A fan unit of under 1 kg closes the rear end of a motor's air hood. This part holds it there. Sizes are from the fan's axis, which is also the middle of the hood.
- Hood: 2 mm steel, 151 wide and 146 high inside, with 45° corners. The flats are 102 long at the sides and 107 at top and bottom. The bottom is closed by a welded-in strip 60 wide.
- Fan unit: sits on this part's rear face, 15 mm inside the hood's rear edge. Its wall ring is 135 inside and 140 outside. Four M4 screws from behind, at the corners of a 114 square.
- Air passes forward through the middle.
- The fan is changed in the field, so the threads are used again and again.
- Splashed with water, and shaken in transport.
- 3,000 a year.

The carrier can be welded into the steel hood, so it is the same 2 mm DC01, laser-cut and folded.

Four tabs, 16 mm deep, turn forward and lie against the hood's flats for spot welding. Pointing forward, they leave the rear face free for the fan. They are 100 mm long at the sides and 104 mm at top and bottom. The bottom one therefore reaches 22 mm past each edge of the 60 mm strip and ties both seams together.

The opening is 128 mm across, so a lip remains under the fan's 135 mm wall ring. At the corners the plate stops 0.5 mm short of the hood.

Two millimetres of sheet would hold fewer than three turns of M4, too few for repeated use. The four holes are 5.4 mm instead, for clinch nuts.

Bare DC01 would rust where it is splashed. The carrier is therefore painted together with the hood, after welding and with the nuts' threads plugged.

The model, in FreeCAD:

```python
"""Fan carrier."""

import math
import FreeCAD as App
import Part
from FreeCAD import Vector

AXIS_HEIGHT = 77.5
SHROUD_HALF = 77.5
SHROUD_TOP = 72.5
SHROUD_BEVEL = 23
SHEET_T = 2
BEND_R = 1.5  # the creases are rounded
FAN_Y = (SHROUD_TOP - AXIS_HEIGHT) / 2
CARRIER_TAB = 16
CARRIER_BORE_D = 128
CARRIER_GAP = 0.5
CLINCH_D = 5.4
EAR_PITCH = 114


def mirrored(points):
    return [(-x, y) for x, y in reversed(points)]


def both_sides(near):
    return [*near, *mirrored(near)]


def all_round(quarter):
    """A whole outline from its first quarter."""
    half = both_sides(quarter)
    return [*half, *[(-x, -y) for x, y in half]]


def outline(points):
    """A face through corners (x, y)."""
    corners = [Vector(x, y, 0) for x, y in points]
    return Part.Face(Part.makePolygon([*corners, corners[0]]))


def square(pitch):
    return all_round([(pitch / 2, pitch / 2)])


def shroud_corners(inset):
    """The eight-sided section about the fan's axis, inset from the outside."""
    wide, high, bevel = SHROUD_HALF - inset, SHROUD_TOP - FAN_Y - inset, SHROUD_BEVEL - inset * (2 - math.sqrt(2))
    return all_round([(wide, high - bevel), (wide - bevel, high)])


def carrier_sizes():
    """Half width and half height inside the shroud, the half lengths of side and top tabs, and the bevel's x + y."""
    (wide, side), (top, high) = shroud_corners(SHEET_T)[:2]
    return wide, high, math.floor(side) - 1, math.floor(top) - 1, wide + side - CARRIER_GAP * math.sqrt(2)


def bent_tab(reach, half):
    """A tab on the +x side, from the start of its bend to its lower end."""
    bend = BEND_R + SHEET_T
    x, z = reach - bend, -BEND_R  # the bend's axis

    def on_bend(radius, angle):
        a = math.radians(angle)
        return Vector(x + radius * math.cos(a), -half, z + radius * math.sin(a))

    inner = [on_bend(BEND_R, a) for a in (90, 45, 0)]
    outer = [on_bend(bend, a) for a in (0, 45, 90)]
    low_inner = Vector(reach - SHEET_T, -half, SHEET_T - CARRIER_TAB)
    low_outer = Vector(reach, -half, SHEET_T - CARRIER_TAB)
    wire = Part.Wire([
        Part.Arc(*inner).toShape(),
        Part.makeLine(inner[2], low_inner),
        Part.makeLine(low_inner, low_outer),
        Part.makeLine(low_outer, outer[0]),
        Part.Arc(*outer).toShape(),
        Part.makeLine(outer[2], inner[0]),
    ])
    return Part.Face(wire).extrude(Vector(0, 2 * half, 0))


wide, high, side, top, bevel = carrier_sizes()
bend = BEND_R + SHEET_T
plate = outline(all_round([(wide - bend, bevel - wide + bend), (bevel - high + bend, high - bend)]))
carrier = plate.extrude(Vector(0, 0, SHEET_T))

# Four tabs, spot-welded inside the shroud
tabs = []
for angle, reach, half in ((0, wide, side), (90, high, top), (180, wide, side), (270, high, top)):
    tab = bent_tab(reach, half)
    tab.rotate(Vector(0, 0, 0), Vector(0, 0, 1), angle)
    tabs.append(tab)
carrier = carrier.multiFuse(tabs).removeSplitter()

holes = [Part.makeCylinder(CARRIER_BORE_D / 2, SHEET_T + 2, Vector(0, 0, -1))]
for x, y in square(EAR_PITCH):
    holes.append(Part.makeCylinder(CLINCH_D / 2, SHEET_T + 2, Vector(x, y, -1)))
carrier = carrier.cut(holes)

result = carrier
Part.show(result)
```
